This post holds up the motor end of a 73 kg blower, whose other end stands on feet.

- It fills the 54 mm between the top of a 4 mm steel base plate and a flat boss under the motor frame. The two faces are parallel.
- The boss is aluminium, Ø16, with an M8 thread in its centre.
- The plate has a Ø9.5 hole on the same axis. An M8 screw comes up through it from below and reaches the boss.
- The plate is flat for only 14 mm behind that axis; then it bends down.
- Load: design for the whole weight, 716 N, plus the pull of the screw, with vibration at 2,900 rpm.
- It stands in the open in dusty workshops, at -15 to 40 °C.
- 3,000 are needed each year.

All this part does is keep two faces 54 mm apart while a screw pulls them together. A plain thick-walled bush does that. I turn it from free-cutting steel bar, which machines fast with short chips, and zinc-plate it against rust.

Length matters most. If the bush were short, the screw would pull the motor frame down to it and strain the casing; hence 54 mm, the full gap.

The bore is Ø9, so the M8 screw passes with 0.5 mm all round. The outside is Ø22: the radius of 11 mm stays on the 14 mm of flat plate, and the end still has a broad seat round the Ø9.5 hole.

Weight hardly loads it. On the smallest contact, the Ø16 boss less the bore, 716 N / 137 mm² = 5 MPa. A screw pull of 15 kN adds 110 MPa, still below the 160 MPa at which the die-cast boss yields. The outer edges have 0.8 mm chamfers. Both ends are alike, so it can't be fitted upside down.

CAD program (OpenSCAD, mm):

```openscad
// Support.

$fn = 96;

SHAFT_HEIGHT = 197;
BASE_H = 18;
SUPPORT_D = 22;
FRAME_FIN_R = 124;
SUPPORT_L = SHAFT_HEIGHT - FRAME_FIN_R - 1 - BASE_H;
bore = 9;  // M8 clearance
chamfer = 0.8;
eps = 0.01;

module body(d, length) {
    difference() {
        rotate_extrude()
            polygon([
                [0, 0],
                [d / 2 - chamfer, 0],
                [d / 2, chamfer],
                [d / 2, length - chamfer],
                [d / 2 - chamfer, length],
                [0, length]
            ]);
        translate([0, 0, -eps])
            cylinder(d = bore, h = length + 2 * eps);
    }
}

body(SUPPORT_D, SUPPORT_L);
```
